- Job: end the travel of a folding door's guide roller inside its track. The door has an upper and a lower track, each with one stop.
- Track: steel channel, open downward, 20 mm wide and 12.5 deep inside. Datum: its inner top face and centre line.
- Roller: 19 mm across on an upright axis, with its upper face 2.9 mm below the datum. It must stop with its axis 9.5 mm from the stop's face.
- Load: a student's shove of 300 N along the track, possibly all on one stop.
- Nothing may hang below the channel's mouth.
- Spatter and dust about; no adjustment wanted.
- 300 a year.

A small steel block in the channel does this. I cut it from 8 mm S235 plate by laser and weld it to the channel, since nobody needs to adjust it.

The depth follows from the roller. Its upper face is 2.9 mm below the channel's top, so an 8 mm block meets it over 5.1 mm of height. The block still ends 4.5 mm above the mouth.

It is 19 mm wide, which leaves 0.5 mm on each side in the channel, so it goes in without fitting and sits square to the roller. The 40 mm length gives the weld room behind the face that the roller meets. A 300 N push is light work for either. The corners are rounded to 2 mm.

CAD program (CadQuery, mm):

```python
"""Track stop."""

import cadquery as cq

TRACK = 25
TRACK_WALL = 2.5
TRACK_STOP_T = 8


def make_track_stop():
    """The open door's rollers meet it."""
    return (
        cq.Workplane("XY")
        .box(40, 2 * (TRACK / 2 - TRACK_WALL - 0.5), TRACK_STOP_T, centered=(False, True, False))
        .translate((0, 0, -TRACK_STOP_T))
        .edges("|Z")
        .fillet(2)
    )


result = make_track_stop()
```
